A robot's elbow is driven and located along its axis by a reducer on one side. This part supports the other side and lets a 5 mm cable through the joint. Heights are from the arm's middle plane. It sits in a 28 mm bore in the upper arm's plate, which spans 33 to 44 mm and is 76 mm wide there. It carries the elbow's ball bearing, 25 mm bore and 7 mm wide, from 25 to 32 mm. The cable arrives radially at 37 mm and leaves along the axis toward the elbow. The radial load reaches 0.7 kN. Spray hits the outside; 20 a year.

The reducer already fixes the elbow along its axis, so this support must not fix it again. The journal is 24.98 mm and slides in the bearing's bore, and its shoulder stands at 32.5 mm, half a millimetre clear of the ring.

Above it a 27.96 mm spigot fits the plate's bore. Journal, spigot and bore are turned in one chucking, which keeps the bearing in line with the plate.

A 21 mm bore gives the cable room to twist and leaves a 2 mm wall under the bearing. An 8 mm side window at 37 mm lets the cable in, with space for a grommet. The bore is blind and the cap is bedded on the plate in sealant, so the outside stays closed against spray.

The 60 mm cap is 4 mm thick and takes six M3 screws on a 49 mm circle, their heads sunk 2 mm. The window lies midway between two screws. 6061-T6 is ample: at its root the journal sees about 4 MPa in bending and 10 MPa in shear.

The part in FreeCAD (millimetres):

```python
"""Elbow trunnion."""

import math
import FreeCAD as App
import Part
from FreeCAD import Vector

CLEAR = {2: 2.4, 2.5: 2.9, 3: 3.4, 4: 4.5, 5: 5.5, 6: 6.6, 8: 9, 10: 11}
CAP_HEAD = {2: 3.8, 2.5: 4.5, 3: 5.5, 4: 7, 5: 8.5, 6: 10, 8: 13, 10: 16}  # ISO 4762
BEARINGS = {"686": (6, 13, 5), "688": (8, 16, 5), "6001": (12, 28, 8), "6002": (15, 32, 9), "6005": (25, 47, 12), "6803": (17, 26, 5), "6805": (25, 37, 7)}  # all 2RS C3: two rubber seals, greased for life, with the wider play that pressed rings need
LEAD_IN = 0.5
SLIP_FIT = 0.04
SLIDING_JOURNALS, END_FLOAT = {size: bore - 0.02 for size, (bore, _, _) in BEARINGS.items()}, 0.5  # g6, and the gap between a floating ring and its shoulder
UPPER_HALF = 44
UPPER_NEAR = 33
ELBOW_CAP_D, ELBOW_CAP_T, ELBOW_CAP_PCD, TRUNNION_D = 60, 4, 49, 28
NECK_NEAR = 32


def polar(r, angle, z):
    return Vector(r * math.cos(math.radians(angle)), r * math.sin(math.radians(angle)), z)


def ring(pcd, count, start, z):
    return [polar(pcd / 2, start + 360 * k / count, z) for k in range(count)]


def profile(points):
    """Half section (r, z) of a turned piece; a third number chamfers that corner."""
    broken = []
    for before, (r, z, *size), after in zip(points[-1:] + points[:-1], points, points[1:] + points[:1]):
        for other in (before, after) if size else ():
            step = size[0] / math.dist((r, z), other[:2])
            broken.append(Vector(r + (other[0] - r) * step, 0, z + (other[1] - z) * step))
        broken += [] if size else [Vector(r, 0, z)]
    return Part.Face(Part.makePolygon(broken + broken[:1]))


def holes(shape, points, d, depth, direction=Vector(0, 0, -1)):
    return shape.cut([Part.makeCylinder(d / 2, depth, point, direction) for point in points])


def counterbores(shape, points, screw, depth, sunk):
    shape = holes(shape, points, CLEAR[screw], depth)
    return holes(shape, points, math.ceil(2 * CAP_HEAD[screw] + 0.5) / 2, sunk)


TRUNNION_BORE = 21
CABLE_WINDOW = 8
ELBOW_WINDOW_Z = UPPER_NEAR + 4


def trunnion(face, shoulder, cap, window_z):
    """A cap on the plate's face; its hollow spigot lets the cable through, and its journal slides in a 6805 bearing, as the reducer fixes the joint along its axis."""
    d, width = SLIDING_JOURNALS["6805"], BEARINGS["6805"][2]
    spigot, end = (TRUNNION_D - SLIP_FIT) / 2, shoulder - width
    section = profile([(TRUNNION_BORE / 2, end, LEAD_IN), (d / 2, end, LEAD_IN), (d / 2, shoulder), (spigot, shoulder, 0.3), (spigot, face), *cap, (0, face - 1), (TRUNNION_BORE / 2, face - 1)])
    turned = section.revolve(Vector(0, 0, 0), Vector(0, 0, 1), 360)
    return holes(turned, [Vector(TRUNNION_D / 2, 0, window_z)], CABLE_WINDOW, 6, Vector(-1, 0, 0))


ELBOW_GROOVE_ANGLE = 150

lid = UPPER_HALF + ELBOW_CAP_T
cap = trunnion(UPPER_HALF, NECK_NEAR + END_FLOAT, [(ELBOW_CAP_D / 2, UPPER_HALF), (ELBOW_CAP_D / 2, lid, 1), (0, lid)], ELBOW_WINDOW_Z)
cap = counterbores(cap, ring(ELBOW_CAP_PCD, 6, -ELBOW_GROOVE_ANGLE, lid), 3, ELBOW_CAP_T, 2)

result = cap
Part.show(result)
```
